We need the visible front of an inset drawer. Datum: the drawer's centre line and the lower edge of its sides.

The opening is 268 mm wide and runs from height -1.5 to 100.5. Two such drawers lie one above the other with nothing between them, so one of these heights is the edge of the other's front. The drawer rides on its runners' top faces, at height 71, and can shift 0.7 mm sideways and lift 0.5 mm. The front must never bind between 40 and 60% humidity.

The drawer sides are 12 mm thick and 80 mm high, with inner faces 236.6 mm apart. They start 6 mm behind the cabinet's front. Each has a groove across its inner face, 3 mm deep and 5.2 mm wide, starting 4.9 mm from its front end. The drawer's 4 mm plywood bottom has its underside at height 10.

The runners' front ends, 6 mm behind the cabinet's front, stop the closing drawer. Their flat ends lie 129.5 mm and more from the centre line, at heights 56 to 68. A knob with an M4 screw from inside pulls with up to 200 N. 2,000 a year.

Binding comes first. I use solid acacia with the grain across the width, 265 x 99 mm, so there is 1.5 mm all round. Sideways at least 0.8 mm is left. In height the wood swells about 99 x 0.8% = 0.8 mm: 0.6 mm below the runners' top faces and 0.2 mm above. Between the two fronts, the upper one grows down and the lower one up, 0.8 mm together. With the lower drawer lifted as well, 1.5 - 0.8 - 0.5 = 0.2 mm is left.

The thickness is 16 mm. The ends are rebated to a 6 mm lip, which covers the sides' ends and closes on the runners, so the drawer stops flush. Behind the lip, a slot cutter leaves a tongue 5 mm thick and 3 mm long that locks into each side's groove. A 200 N pull then bears on wood as well as glue.

The groove for the bottom is 4.5 mm high and 5 mm deep, and runs straight through, because the lips hide its ends. One 4.5 mm hole in the middle takes the knob's screw. The outer edges have a 1 mm radius.

CAD program (CadQuery, mm):

```python
"""Drawer front. Inner face on z = 0, lower edge on y = 0."""

import cadquery as cq

WIDTH = 300
T = 16  # panels, and the fronts and backs of the drawers
PLAY = 0.5  # play of what slides or floats
INSIDE = WIDTH - 2 * T
GAP, FRONT_H, FRONT_EASE = 1.5, 99, 1
FRONT_W = INSIDE - 2 * GAP
M4_HOLE = 4.5
LIP = 6  # what the rebates leave of the front; it closes on the runners' noses
RUNNER_T = 10
RUNNER_SEAT = 2
BOX_T = 12
GROOVE = 5  # depth of the grooves for runners and drawer bottom
SIDE_PLAY = 0.7  # from each runner to the floor of its groove
BOX_W = INSIDE - 2 * (RUNNER_T - RUNNER_SEAT + SIDE_PLAY - GROOVE)
BOX_IN = BOX_W - 2 * BOX_T
BOX_HOUSING, TONGUE = 3, 5  # depth of the housings in the sides; the front's tongues, which lock into them
BASE_T = 4
BASE_Z = 10

front = (
    cq.Workplane("XY", origin=(0, 0, -T))
    .box(FRONT_W, FRONT_H, T, centered=(True, False, False))
    .faces("<Z")
    .edges()
    .fillet(FRONT_EASE)
)

# for the drawer sides, each undercut to leave a tongue
rebate = (
    cq.Workplane("XZ")
    .polyline(
        [
            (FRONT_W / 2, LIP - T),
            (BOX_IN / 2, LIP - T),
            (BOX_IN / 2, -TONGUE),
            (BOX_IN / 2 + BOX_HOUSING, -TONGUE),
            (BOX_IN / 2 + BOX_HOUSING, 0),
            (FRONT_W / 2, 0),
        ]
    )
    .close()
    .extrude(-FRONT_H)
)
front = front.cut(rebate).cut(rebate.mirror("YZ"))

# groove for the drawer bottom
groove = cq.Workplane("XY", origin=(-FRONT_W / 2, BASE_Z - PLAY, -GROOVE)).box(
    FRONT_W, BASE_T + PLAY, GROOVE, centered=False
)
front = front.cut(groove)

front = front.faces(">Z").workplane(origin=(0, FRONT_H / 2, 0)).hole(M4_HOLE)

result = front
```
